When a drone's arm is folded down, something soft has to stop it before metal meets metal. That's this part; we use 24,000 a year.

Take the arm's level pivot as datum. The support is a vertical aluminium face, 8.2 mm inboard of the pivot, free from 16.1 to 26 mm below it and 51 mm wide, with a small ledge along its top. The arm's keel is a flat aluminium edge 13 mm wide, split along its middle by a 2 mm clamping slit. At the folded angle it stands 7.5 mm from the support at the upper end of that zone and 8 mm at the lower end.

A 50 N shove on the motor, 421 mm from the pivot, must not damage anything. Expect dust, sun and cold mornings.

The shove is 21 N m at the pivot. About 21 mm below it, that becomes 1.0 kN, or 9.2 MPa over the 11 mm of keel that the slit leaves and the full height of the support. A soft rubber would squash flat, so I take EPDM at 90 Shore A, which also stands sun and cold.

The block is 16 mm wide, so the 13 mm keel lands on it even a little off centre. It is 9.6 mm high, to fill the free face under the ledge, which sets its place while the bond cures. Its thickness of 7.5 mm follows from the folded angle: the keel touches the upper edge first, and then beds down as the rubber gives.

It is pressed in a mould that parts at its foot, with 1° of taper for release and 1.5 mm corners. The wide foot is the bonded face.

The part in build123d (millimetres):

```python
"""Fold pad, from the middle of its foot, which sits 21 below the pivot and 8.2 inboard of it; x runs along the pivot, y up and z toward the keel."""

import math
from build123d import *

PIVOT_R = 159
PIVOT_Z = 7
DIHEDRAL = 8
FOLD = 95
KEEL_EDGE = -1.5
FOLD_STOP_XS = (142.3, 150.8)
FOLD_PAD, FOLD_PAD_Z = (16, 9.6), -14  # its width and height, and its middle from a level that lies PIVOT_Z below the pivot


def sin(degrees):
    return math.sin(math.radians(degrees))


def cos(degrees):
    return math.cos(math.radians(degrees))


FOLD_PAD_T = round(PIVOT_R + ((PIVOT_Z - FOLD_PAD_Z - FOLD_PAD[1] / 2) * cos(FOLD - DIHEDRAL) + KEEL_EDGE) / sin(FOLD - DIHEDRAL) - FOLD_STOP_XS[1], 1)


def oblongs(plane, width, height, radius=0, at=((0, 0),)):
    with BuildSketch(plane) as sketch:
        with Locations(*at):
            RectangleRounded(width, height, radius) if radius else Rectangle(width, height)
    return sketch.sketch


with BuildPart() as pad:
    extrude(oblongs(Plane.XY, *FOLD_PAD, 1.5), FOLD_PAD_T, taper=1)

result = pad.part
```
